All connections of a robot arm enter through one plate at the back of its base. We need 400 of these a year.

The base offers a flat end face, 187 high, and 180 wide at its foot but 173 at its top, with a 140 × 150 opening whose corners are rounded to R12. From the opening's centre, six M4 threads lie at ±77 across and 0 or ±82 up. Whatever stands behind the plate must fit the opening.

It carries:

- a motor socket: body Ø47.3, screws M4 on a 44.5 square
- an encoder socket: body Ø19.5, screws M2.5 on a 19.8 square
- three M16 fittings, one electrical and two for air
- a circuit board 76 × 60, with M3 posts on 68 × 52
- three cells Ø14.5 × 50.5, each in a clip with one M5 screw
- an M5 earth screw

Both socket shells must be earthed through the plate. It takes the push and pull of plugs, and comes off for service. Indoor use.

A flat plate full of holes needs no tooling if it is laser cut. It is 168 × 178 × 3 mm. Galvanised steel gives the small screws a sound thread at that thickness: M4 gets 3 / 0.7 = 4 turns. It also conducts where it is left bare.

The holes for the motor and encoder sockets, the board's posts and the earth screw are tapped into the plate, so these sockets and the board need no loose nuts. Paint is masked at both sockets' seats, at the earth screw and on the inner rim, so shells and plate share one earth.

Six Ø4.5 holes match the base. The upper part carries what stays closed: the board on one side, the three cells stacked beside it. The sockets and fittings sit in the lower half, apart from each other so that plugs and spanners can reach them. Everything behind the plate stays inside the 140 × 150 opening, so plate, board and cells come out as one unit.

CAD program (CadQuery, mm):

```python
"""Panel. It lies on its inner face, with the opening's centre at the origin; y is up on the robot."""

import cadquery as cq

CLEAR = {2: 2.4, 2.5: 2.9, 3: 3.4, 4: 4.5, 5: 5.5, 6: 6.6, 8: 9, 12: 14}
PANEL_T = 3
PANEL_W = 168
PANEL_H = 178
CELL_D = 14.5
BOARD_BOLTS = (68, 52)
BOARD_AT = (28, 38)


def corners(w, h, at=(0, 0)):
    return [(at[0] + a * w / 2, at[1] + b * h / 2) for a, b in ((1, 1), (-1, 1), (-1, -1), (1, -1))]


def clip_arm(d):
    """From a P-clip's bundle to its screw."""
    return d / 2 + 7.5


PANEL_SCREWS = [*corners(PANEL_W - 14, PANEL_H - 14), (PANEL_W / 2 - 7, 0), (7 - PANEL_W / 2, 0)]

MAIN_AT = (38, -42)
MAIN_SHELL = 50.8
MAIN_BOLTS = 44.5
ENCODER_AT = (-13, -22)
ENCODER_SHELL = 23
ENCODER_BOLTS = 19.8
USER_AT, AIR_AT, EARTH_AT = (-22, -56), [(-55, -34), (-55, -60)], (18, -2)
CELLS_AT = [(-42, 62), (-42, 32), (-42, 2)]
BOARD_POSTS = corners(*BOARD_BOLTS, BOARD_AT)
MAIN_SCREWS, CELL_SCREWS = corners(MAIN_BOLTS, MAIN_BOLTS, MAIN_AT), [(x, y - clip_arm(CELL_D)) for x, y in CELLS_AT]
ENCODER_SOCKET_SCREWS = corners(ENCODER_BOLTS, ENCODER_BOLTS, ENCODER_AT)
PANEL_TAPS = [(3, BOARD_POSTS), (2.5, ENCODER_SOCKET_SCREWS), (4, MAIN_SCREWS), (5, [EARTH_AT])]


def pierced(blank, *holes):
    """A blank with round holes: (diameter, places)."""
    for d, spots in holes:
        blank = blank.faces(">Z").workplane(origin=(0, 0, 0)).pushPoints(spots).hole(d)
    return blank


def panel_blank():
    blank = cq.Workplane("XY").box(PANEL_W, PANEL_H, PANEL_T, centered=(True, True, False)).edges("|Z").fillet(6)
    return pierced(blank, (CLEAR[4], PANEL_SCREWS), (CLEAR[5], CELL_SCREWS), (MAIN_SHELL - 1.5, [MAIN_AT]), (ENCODER_SHELL - 3, [ENCODER_AT]), (16.4, [USER_AT, *AIR_AT]))


panel = pierced(panel_blank(), *PANEL_TAPS)

result = panel
```
